The cast base of a robot arm is open from below, where its harness is fitted. This part shuts the opening before the base is set down on its table. The origin is the arm's vertical axis, with x forward.

- Opening: a circle of 131 mm radius, joined to a channel 130 mm wide that runs back to x = −226.
- Round it runs a flat ledge, 21 mm above the table. The recess ends at 143 mm radius, at x = −239, and at y = ±78 along the channel.
- M4 threads in the ledge: six at 136 mm radius, at ±28°, ±84° and ±140°; two at x = −230, y = ±70.
- Nothing may touch the table.
- A cable loop above may sag onto it; there is no other load.
- Welding dust must stay out. It comes off for service.
- 1,000 a year.

This is a lid with almost no load, so a flat laser-cut sheet does the job. I use 2 mm S235: the screws round the drum are up to 128 mm apart, and the sheet must lie flat on the ledge between them.

The outline follows the recess with 1 mm of play: a 142 mm radius round the axis, and a tail 154 mm wide that ends at x = −238. It covers about 11 mm of ledge all round the drum.

The eight holes are 4.5 mm for M4 screws and stay at least 3.5 mm from the edge. With 2 mm of sheet and 4 mm of screw head below the ledge, 15 mm remain to the table, so there is no need to sink the heads. Zinc plating protects the plate, which is out of sight and needs no paint.

The model, in FreeCAD:

```python
"""Floor plate. It is drawn with its underside at z = 0, which lies 19 mm above the table; the screws' seat is given from the table."""

import math
import FreeCAD as App
import Part
from FreeCAD import Vector

METRIC = {3: (0.5, 3.4, 5.5, 2.5, 6.5), 4: (0.7, 4.5, 7, 3, 8), 5: (0.8, 5.5, 8.5, 4, 10), 6: (1, 6.6, 10, 5, 11),
          8: (1.25, 9, 13, 6, 15), 10: (1.5, 11, 16, 8, 18), 12: (1.75, 13.5, 18, 10, 20), 16: (2, 18, 24, 14, 33)}


def polar(r, angle, about=(0, 0)):
    return about[0] + r * math.cos(math.radians(angle)), about[1] + r * math.sin(math.radians(angle))


def grid(us, vs):
    return [(u, v) for u in us for v in vs]


FLOOR_PLAN = [(0, 0, 142), (-125, 87, -10), (-228, 67, 10), (-228, -67, 10), (-125, -87, -10)]
FLOOR_THICK = 2
FLOOR_SCREW_D = 4
FLOOR_SCREW_SPOTS = [*[polar(136, a) for a in range(-140, 141, 56)], *grid([-230], [-70, 70])]


def band(circles):
    """The outline of a band laid anticlockwise round circles (u, v, r); a negative r is a hollow."""
    normals = [math.degrees(math.atan2(b[1] - a[1], b[0] - a[0]) - math.acos((a[2] - b[2]) / math.dist(a[:2], b[:2])))
               for a, b in zip(circles, circles[1:] + circles[:1])]
    edges = []
    for k, (here, ahead) in enumerate(zip(circles, circles[1:] + circles[:1])):
        sweep = (normals[k] - normals[k - 1]) % 360 - (360 if here[2] < 0 else 0)
        arc = [Vector(*polar(here[2], normals[k - 1] + sweep * share, here), 0) for share in (0, 0.5, 1)]
        edges.append(Part.Arc(*arc).toShape())
        start = Vector(*polar(here[2], normals[k], here), 0)
        end = Vector(*polar(ahead[2], normals[k], ahead), 0)
        edges.append(Part.LineSegment(start, end).toShape())
    return Part.Face(Part.Wire(edges))


plate = band(FLOOR_PLAN).extrude(Vector(0, 0, FLOOR_THICK))
holes = [Part.makeCylinder(METRIC[FLOOR_SCREW_D][1] / 2, FLOOR_THICK, Vector(x, y, 0)) for x, y in FLOOR_SCREW_SPOTS]

result = plate.cut(holes)
Part.show(result)
```
